This part seals a round deck fitting to the outside of a boat hatch, between the fitting's flange and the panel.

- The fitting's neck is 62.5 mm in diameter with two flats 59 mm apart. The part should stay on the neck by itself while the fitting is being mounted.
- The flange is 76.2 mm across, centred on the neck. The seal may reach 80 mm.
- The panel's hole is 63.5 mm in diameter, with flats 60 mm apart.
- A nut behind the panel clamps the joint with roughly 1.2 kN.
- It may add up to 3 mm to the fitting's height.
- Hosing, salt water and sun, year round.
- 20,000 a year.

The joint is flat and static, so a flat ring is enough. It is EPDM, which stands up to sun and salt water, and soft enough to follow a moulded panel. One thickness throughout lets a steel-rule die cut it from sheet, with no mould to pay for.

The bore copies the neck's two-flat shape but is 1 mm smaller, at 61.5 mm and 58 mm. It therefore grips the neck during mounting, and the flats stop it from turning. The outside is 77 mm. The narrowest web is (77 − 61.5) / 2 = 7.75 mm, wide enough to cut and handle without tearing. Over the panel, the flange covers 6.35 mm of it beyond the round of the hole.

The sheet is 2.5 mm thick, within the height allowed.

The part in FreeCAD (millimetres):

```python
"""Gasket."""

import FreeCAD as App
import Part
from FreeCAD import Vector

BODY_D = 62.5
BODY_W = 59
GASKET_D = 77
GASKET_T = 2.5
GASKET_STRETCH = 1  # its bore grips the body's neck


def double_d(diameter, width, height):
    """A circle between two flats at +-X, extruded to height."""
    flats = Part.makeBox(width, 2 * diameter, height, Vector(-width / 2, -diameter, 0))
    return Part.makeCylinder(diameter / 2, height).common(flats)


gasket = Part.makeCylinder(GASKET_D / 2, GASKET_T).cut(
    double_d(BODY_D - GASKET_STRETCH, BODY_W - GASKET_STRETCH, GASKET_T)
)

result = gasket
Part.show(result)
```
